- Covers the encoder at the back of a servo motor and carries the signal connector. Fitters reach the encoder's plugs and centre screw through a lid.
- Datum: the motor's rear face, z = 0, rearward positive; +x is the connector side.
- Motor: spigot 80.44 across, 6 long, with an O-ring; M4 pan-head screws at (±40.5, ±25).
- Encoder: 50 across, to z = 29; a small socket on its back reaches z = 33.8.
- Lid: flat, 69 across, seated at z = 39; three M3 on a 63 circle from 0°, 5 deep.
- Gasket: ring 58 x 51.8, 2 thick, to be squeezed by about a third.
- Connector: seat 45.5 from the axis, centred at z = 19, 25 square, 16 hole, four M2.5 on a 19.8 square.
- Room: 105 square. IP64, up to 120 °C. 3,000 a year.

This is a cup with a flat pad, lugs and inside bosses, so I die cast it in A380, with the die parting at the foot. The outside tapers from 90.4 to 82.6 mm and leaves the die easily; the roof is 3 mm thick.

The foot is bored to 80.5 mm, 6.5 mm deep, to slide over the spigot and its O-ring. Four lugs, 5 mm thick, take the M4 screws, with hollows above them for the heads.

A 52 mm opening gives a hand tool the plugs and the centre screw. Round it a recess 1.35 mm deep squeezes the 2 mm gasket by 32%, while the lid rests metal to metal.

The lid's bosses are 10.5 mm high, so their threaded holes stay blind and cannot leak. The connector's pad is 30 mm wide and milled flat, because a tapered wall would not seal under a square flange.

The part in build123d (millimetres):

```python
"""Feedback housing."""

import math
from build123d import *

SIZE = 91  # across the flats
FLANGE_T = 6
HOUSING_L = 225
SHIELD_T = 9
CUP_L = 39
PORT_ALONG, PORT_OUT = 25, 40.5  # the four lug screws: along a face, and out from the axis
LEAD_IN = 0.5
DRAFT_OUT, DRAFT_IN = 1.6, 3  # of the die castings
CAST_R, STOCK = 1, 0.5  # their inside corners, and the stock on faces that are machined
TAP_DRILL = {2.5: 2.05, 3: 2.5, 4: 3.3, 5: 4.2}
PITCH = {2.5: 0.45, 3: 0.5, 4: 0.7, 5: 0.8}
CLEAR = {2.5: 2.7, 3: 3.4, 4: 4.5}
REAR_BORE = 80.5
SPIGOT_L = 6
CUP_FOOT_D, CUP_TOP_D, CUP_EDGE_R = 90.4, 82.6, 1.2
CUP_WALL, CUP_MOUTH_D, CUP_OPENING_D = 3, 79.8, 52
LUG_T = 5
LUG_W = 10
LUG_EDGE_R = 0.6
SCALLOP_D = 8.6
PAD_W, PAD_DRAFT = 30, 0.8
LID_D = 69
LID_CIRCLE = 63
LID_SCREWS = 3
LID_BOSS_D, LID_BOSS_H, LID_THREAD = 7, 10.5, 7
GASKET_D = 58
GASKET_SEAT = 1.35
GASKET_PLAY = 0.6
SIGNAL_AT = 259
SOCKET_HOLES = 19.8
SOCKET_WAY_D = 16
SOCKET_TAP = 4.6
HALF = SIZE / 2
SHIELD_AT = FLANGE_T + HOUSING_L
CUP_AT = SHIELD_AT + SHIELD_T
BODY_PORTS = [(x * PORT_ALONG, y * PORT_OUT) for x, y in ((1, 1), (-1, 1), (-1, -1), (1, -1))]
LUG_PORTS = [(y, x) for x, y in BODY_PORTS]
SOCKET_SCREWS = [(x * SOCKET_HOLES / 2, y * SOCKET_HOLES / 2) for x, y in ((1, 1), (-1, 1), (-1, -1), (1, -1))]
UP = (Align.CENTER, Align.CENTER, Align.MIN)


def polar(r, angle, *z):
    return (r * math.cos(math.radians(angle)), r * math.sin(math.radians(angle)), *z)


def lean(depth, angle):
    return depth * math.tan(math.radians(angle))


LID_HOLES = [polar(LID_CIRCLE / 2, 360 / LID_SCREWS * k) for k in range(LID_SCREWS)]


def outline(points):
    """A flat face through (u, v) or (u, v, corner radius)."""
    with BuildSketch() as flat:
        Polygon(*[p[:2] for p in points], align=None)
        for u, v, radius in (p for p in points if len(p) == 3):
            fillet(flat.vertices().sort_by_distance((u, v, 0))[0], radius)
    return flat.sketch


def half_section(points):
    """The face through (radius, z) that is revolved about z."""
    return Plane.XZ * outline(points)


def tapped(d, thread, drill):
    """A blind tapped hole from z = 0 downward, with the drill's point."""
    core = TAP_DRILL[d] / 2
    with BuildPart() as hole:
        revolve(half_section([(0, 0), (0, -drill - lean(core, 20)), (core, -drill), (core, -thread), (d / 2, -thread), (d / 2, 0)]), Axis.Z)
    return hole.part


def side_face(z):
    """The connectors' face at a place along the axis: its x points to the drive end, its z outward."""
    return Location((HALF, 0, z), (0, 90, 0))


SOCKET_DRILL = SOCKET_TAP + 1.6 * PITCH[2.5]
CUP_REGISTER = [(REAR_BORE / 2 + LEAD_IN, 0), (REAR_BORE / 2, 3 * LEAD_IN), (REAR_BORE / 2, SPIGOT_L + 0.5), (REAR_BORE / 2 - 1.5, SPIGOT_L + 0.5)]  # (radius, z)
CUP_ROOF = CUP_L - CUP_WALL
LID_DRILL = LID_THREAD + 1.5


def cup_room():
    """The room inside the feedback housing as it is cored, with its opening and the gasket's recess."""
    seat, opening, recess = CUP_L - GASKET_SEAT, CUP_OPENING_D / 2, (GASKET_D + GASKET_PLAY) / 2
    with BuildPart() as room:
        revolve(half_section([(0, -STOCK), (CUP_MOUTH_D / 2, -STOCK), (CUP_TOP_D / 2 - CUP_WALL, CUP_ROOF, 2 * CAST_R), (opening, CUP_ROOF), (opening - 0.25, seat), (recess, seat), (recess + 0.15, CUP_L), (0, CUP_L)]), Axis.Z)
        with BuildSketch(Plane.XY.offset(CUP_L - LID_BOSS_H)):  # bosses for the lid's screws, tied to the wall
            with PolarLocations(LID_CIRCLE / 2 + LID_BOSS_D, LID_SCREWS):
                SlotCenterToCenter(2 * LID_BOSS_D, LID_BOSS_D - 0.5)
        extrude(amount=LID_BOSS_H - CUP_WALL, taper=-DRAFT_IN - 1, mode=Mode.SUBTRACT)
        roots = [e for e in room.edges(Select.NEW) if e.length < 2 * LID_BOSS_D and e.center().Z < CUP_ROOF + 0.1]
        fillet(roots, CAST_R)
    return room.part


def cup_casting():
    """As it leaves the die, which parts at its foot."""
    high, pad_top = CUP_L + STOCK, (LID_D / 2, HALF + 0.25)
    with BuildPart() as casting:
        with BuildSketch(Plane.XY.offset(CUP_L)) as pad, Locations((sum(pad_top) / 2, 0)):
            Rectangle(pad_top[1] - pad_top[0], PAD_W)
            fillet(pad.vertices().group_by(Axis.X)[-1], CUP_EDGE_R)
        extrude(amount=-high, taper=-PAD_DRAFT)
        with Locations((0, 0, -STOCK)):
            Cone(CUP_FOOT_D / 2, CUP_TOP_D / 2, high, align=UP)
        fillet([e for e in casting.edges() if 0 < e.center().X < HALF - 2 and 1 < e.center().Z < CUP_L - 1], 1.5 * CAST_R)
        fillet(casting.edges().group_by(Axis.Z)[-1], CUP_EDGE_R - 0.2)
        with BuildPart():
            with BuildSketch(Plane.XY.offset(-STOCK)):
                with GridLocations(0, 2 * PORT_ALONG, 1, 2):
                    SlotOverall(SIZE, LUG_W)
            lugs = extrude(amount=LUG_T + STOCK, taper=DRAFT_OUT + 0.6)
            fillet(lugs.edges().group_by(Axis.Z)[-1], LUG_EDGE_R)
        fillet([e for e in casting.edges(Select.NEW) if abs(e.center().Y) > PORT_ALONG + 4 and 0 < e.center().Z < LUG_T - 1], 2 * CAST_R)
        with Locations(*[(*p, LUG_T) for p in LUG_PORTS]):  # room for the screws' heads
            Cone(SCALLOP_D / 2, SCALLOP_D / 2 + lean(CUP_L, PAD_DRAFT + 0.2), CUP_L, align=UP, mode=Mode.SUBTRACT)
        add(cup_room(), mode=Mode.SUBTRACT)
    return casting.part


with BuildPart() as cup:
    add(cup_casting())
    revolve(half_section([(0, -1), (SIZE, -1), (SIZE, 0), *CUP_REGISTER, (0, CUP_REGISTER[-1][1])]), Axis.Z, mode=Mode.SUBTRACT)
    with Locations(*[(*p, LUG_T) for p in LUG_PORTS]):
        Hole(CLEAR[4] / 2, LUG_T)
    with Locations(*[(*p, CUP_L) for p in LID_HOLES]):
        add(tapped(3, LID_THREAD, LID_DRILL), mode=Mode.SUBTRACT)
    with Locations(side_face(SIGNAL_AT - CUP_AT)):
        Box(2 * CUP_L, PAD_W + 4, 2, align=UP, mode=Mode.SUBTRACT)
        Hole(SOCKET_WAY_D / 2, 10)
        with Locations(*SOCKET_SCREWS):
            add(tapped(2.5, SOCKET_TAP, SOCKET_DRILL), mode=Mode.SUBTRACT)

result = cup.part
```
